- Cover half of one side of a power station, and let air through for an 8 kW oil cooler and a motor's fan. Each panel needs at least 0.1 m² of opening.
- Datum: the vertical centre line of the station's side, at the bay's mid-height. The bay runs 800 mm outward and 405 mm up and down. A second panel starts at the datum line.
- Frame tubes lie behind the panel over the outer 50 mm at top, bottom and far end, and over the first 25 mm at the datum line.
- M6 threads in the frame: 140, 420 and 700 mm out at heights of ±380 mm; 775 mm out at ±102 and ±306 mm.
- Hands must stay out: in the two rear bays the end of the hose reel's axle turns 130 mm behind the panel. Rain and sun.
- The same piece should fit all four bays: 160 a year.

A flat 2 mm DC01 sheet does this without folds, because the frame backs all four edges. It is laser-cut to 799 x 810 mm, which leaves 1 mm between neighbours, and powder coated.

Air passes through 72 slots of 75 x 20 mm in six columns and twelve rows. Each opens 1,414 mm², together 0.102 m², which meets the need. Their width keeps hands out: up to 20 mm, ISO 13857 asks for 120 mm to moving parts, and the reel's axle is 130 mm away. Slots of 22 mm would open 0.111 m², but for slots over 20 and up to 30 mm wide and this long, the standard asks for 850 mm. The field runs from 26 to 736 mm out and 318 mm up and down, so no slot is blocked by a tube.

Between slots 52 mm of sheet remain sideways and 36 mm upwards, which keeps the panel stiff enough to carry by its edges. Ten 6.6 mm holes meet the frame's threads. Slots and holes mirror about mid-height, so the panel can be turned end for end and one cutting file serves all four bays.

The model, in build123d:

```python
"""Side panel."""

from build123d import *

CLEAR = {3: 3.4, 4: 4.5, 5: 5.5, 6: 6.6, 8: 9, 10: 11, 12: 13.5, 16: 17.5}  # ISO 273 clearance holes
LENGTH = 1600
HEIGHT = 1720
TUBE = 50
MID_Y = LENGTH / 2
PANEL_Z, PANEL_T = 910, 2
PANEL_H, PANEL_MID = HEIGHT - PANEL_Z, (HEIGHT + PANEL_Z) / 2
RAIL_Z = (PANEL_Z + TUBE / 2, HEIGHT - TUBE / 2)
VENT, VENT_ROWS, VENT_RISE, VENT_COLUMNS = (75, 20), 12, 56, 6  # wider slots would let a hand reach the reel's axle (ISO 13857)
SIDE_VENT_PITCH = 127
SIDE_SCREW_Y = [280 * (k - 2.5) for k in range(6)]
SIDE_SCREW_Z = [204 * (k - 1.5) for k in range(4)]


def pierce(d, spots):
    """Round holes in the sketch that is being drawn."""
    with Locations(*spots):
        Circle(d / 2, mode=Mode.SUBTRACT)


SIDE_PANEL_SCREWS = [(u, z - PANEL_MID) for z in RAIL_Z for u in SIDE_SCREW_Y if u > 0] + [(MID_Y - TUBE / 2, v) for v in SIDE_SCREW_Z]


def vents(u, pitch, slot=VENT):
    with Locations((u, 0)):
        with GridLocations(pitch, VENT_RISE, VENT_COLUMNS, VENT_ROWS):
            SlotOverall(*slot, mode=Mode.SUBTRACT)


with BuildPart() as part:
    with BuildSketch():
        with Locations((MID_Y / 2, 0)):
            RectangleRounded(MID_Y - 1, PANEL_H, 2)
        vents(VENT_COLUMNS * SIDE_VENT_PITCH / 2, SIDE_VENT_PITCH)
        pierce(CLEAR[6], SIDE_PANEL_SCREWS)
    extrude(amount=PANEL_T)

result = part.part
```
